Each driven wheel of a 200 kg delivery robot hangs on an arm that rocks about a pivot, so that the wheel follows the floor. Design that arm.

The datum is the axle and the wheel drive's flange seat. The drive has a 76 mm motor that reaches 67 mm inboard of the seat, and six M6 threads on a 92 mm circle, the first at 30 degrees. The motor's lead, three wires side by side, leaves its side straight ahead at axle height, 22 mm inboard of the seat. The wheel's middle is 26 mm outboard. The pivot's axis is 110 mm behind the axle and 31 mm below it; its steel boss, 32 mm in diameter, runs from 15 mm inboard to 31 mm outboard of the seat. A beam welded to the same boss, 16 to 26 mm outboard of the seat, runs back to a caster 190 mm behind the pivot, whose load balances the wheel's.

A rubber pad on the chassis ends the upward swing at 3.5 degrees. Its underside is 14 mm above the axle, and it runs from 114 to 134 mm ahead, and from 20 mm inboard to 10 mm outboard of the seat. The wheel brings 710 N standing and 1.4 kN over a sill. Expect damp floors. 240 a year.

Drive, pivot and stop can all be reached from one upright plane against the flange seat, so the arm is a single 10 mm plate of S355, laser cut and drilled. It is welded to the boss and zinc plated.

The thickness answers the twist. The wheel's middle is 31 mm from the plate's, so 1.4 kN gives 43 N m. Beside the boss, where the plate is 54 mm deep, that is about 27 MPa of shear; bending adds 27 MPa.

A 110 mm disc surrounds the axle. Its 76.6 mm hole lets the motor through, and six 6.6 mm holes take the screws. A 48 mm eye with a 32.4 mm hole fits over the boss.

The motor's lead has to follow it through. A plain round hole would leave it 0.3 mm beside the motor, and the wires are about 2 mm thick. So the hole has a round-ended notch straight ahead, 12 mm wide and out to 45 mm from the axle; that leaves 10 mm of the disc, as much as beside a screw hole.

The nose runs 138 mm ahead, just past the pad. Its flat top lies 1 mm below the axle, which brings it to the pad's far edge at 3.5 degrees. It tapers from 36 to 12 mm deep; a stop load of 1,400 N × 110 / 234 = 660 N at the pad's middle gives about 40 MPa where it leaves the disc. Behind it, the notch leaves a strip 10 mm square. Even if that strip alone held the nose, 660 N × 74 mm would bend it to about 290 MPa, below the steel's 355.

The model, in build123d:

```python
"""Swing arm. Carries the drive; its nose meets the front stop. The origin lies under the axle, in the middle of the plate."""

import math
from build123d import *

WHEEL_D = 160
AXLE_Z = WHEEL_D / 2
ARM_T = 10
PIVOT_X = -110
PIVOT_Z = 49
BOSS_D = 32
EYE_D = 48
NOSE_X = 138
NOSE_Z = 79
MOTOR_D = 76
LEAD_W = 12  # notch for the motor's lead
LEAD_REACH = 45  # from the axle
DRIVE_PCD = 92
CUT = Mode.SUBTRACT
SIDE = Plane.XZ  # sketches in x and z; its normal is -y


def rounds(d, z, points=((0, 0),), plane=Plane.XY, mode=Mode.ADD):
    """Cylinders between two heights over a plane."""
    with BuildSketch(plane.offset(min(z))) as circles:
        with Locations(*points):
            Circle(d / 2)
    extrude(circles.sketch, abs(z[1] - z[0]), dir=plane.z_dir, mode=mode)


def holes(d, z, points=((0, 0),), plane=Plane.XY):
    rounds(d, z, points, plane, CUT)


def prism(points, z, plane=Plane.XY, mode=Mode.ADD):
    with BuildSketch(plane.offset(min(z))) as outline:
        Polygon(*points, align=None)
    extrude(outline.sketch, abs(z[1] - z[0]), dir=plane.z_dir, mode=mode)


def about(middle, size):
    return middle - size / 2, middle + size / 2


def span(size):
    return about(0, size)


def circle(d, count, start=0):
    """Points on a pitch circle."""
    turns = [math.radians(start + 360 * k / count) for k in range(count)]
    return [(d / 2 * math.cos(a), d / 2 * math.sin(a)) for a in turns]


def shifted(points, by):
    return [(x + by[0], y + by[1]) for x, y in points]


def pivot_eye():
    rounds(EYE_D, span(ARM_T), [(PIVOT_X, PIVOT_Z)], SIDE)
    holes(BOSS_D + 0.4, span(ARM_T), [(PIVOT_X, PIVOT_Z)], SIDE)


plate = span(ARM_T)
with BuildPart() as arm:
    rounds(110, plate, [(0, AXLE_Z)], SIDE)
    prism([(PIVOT_X, PIVOT_Z - 20), (0, PIVOT_Z - 20), (-30, AXLE_Z + 44), (PIVOT_X - 11, PIVOT_Z + 17)], plate, SIDE)
    prism([(0, NOSE_Z - 36), (NOSE_X, NOSE_Z - 12), (NOSE_X, NOSE_Z), (0, NOSE_Z)], plate, SIDE)
    pivot_eye()
    holes(MOTOR_D + 0.6, plate, [(0, AXLE_Z)], SIDE)
    holes(LEAD_W, plate, [(LEAD_REACH - LEAD_W / 2, AXLE_Z)], SIDE)  # opens into the motor's hole
    holes(6.6, plate, shifted(circle(DRIVE_PCD, 6, 30), (0, AXLE_Z)), SIDE)

result = arm.part
```
